An inline electric screwdriver is held in a robot head by its round aluminium nose, 35 mm in diameter, and comes out now and then for service. The rear half of the holder exists: a saddle 52 mm wide and 20 mm high, whose front face lies 1 mm behind the screwdriver's axis. It has four M4 threads, 10 mm deep, 21 mm either side of the axis and 5 mm above and below mid-height. Design the front half, which must grip the nose against 1.6 N m of tightening torque and 42 N along the axis without marking it. One is needed for each machine, 300 a year.

Friction has to do the holding. The torque is 1.6 N m / 17.5 mm = 91 N at the nose's surface, and together with 42 N along the axis that makes 100 N. With a friction value of 0.15 on two halves, the squeeze must be 100 / (2 x 0.15) = 333 N, or 83 N for each of four M4 screws. That is a light load for them.

The cap is 6061-T6, as soft as the nose. It is milled from above, with the 35 mm half bore as part of the outline, and the screw holes follow from the front. It matches the saddle's 52 x 20 mm and is 21 mm deep, with 4.5 mm of metal at the crown of the bore.

Its face stops 1 mm before the axis. With the saddle's 1 mm that leaves a 2 mm gap, so the screws always close on the nose and never on the other half. The heads sit 4.5 mm deep in counterbores, clear of hands and hoses.

The model, in CadQuery:

```python
"""Driver cap."""

import cadquery as cq

DRIVER_D = 35
GRIP = (52, 20)
GRIP_SCREWS = [(x, z) for x in (-21, 21) for z in (-5, 5)]
CAP_FRONT = -22
GRIP_GAP = 1
CLEARANCE = {3: 3.4, 4: 4.5, 5: 5.5, 6: 6.6}
COUNTERBORE = {3: 6.5, 4: 7.5, 5: 9.5, 6: 11}


def grip_half(y0, y1):
    """One half of the split clamp; origin on the screwdriver's axis."""
    bore = cq.Workplane("XY").circle(DRIVER_D / 2).extrude(GRIP[1] / 2, both=True)
    return (
        cq.Workplane("XY", origin=(0, y0, 0))
        .box(GRIP[0], y1 - y0, GRIP[1], centered=(True, False, True))
        .cut(bore)
    )


cap = (
    grip_half(CAP_FRONT, -GRIP_GAP)
    .copyWorkplane(cq.Workplane("XZ", origin=(0, CAP_FRONT, 0)))
    .pushPoints(GRIP_SCREWS)
    .cboreHole(CLEARANCE[4], COUNTERBORE[4], 4.5)
)

result = cap
```
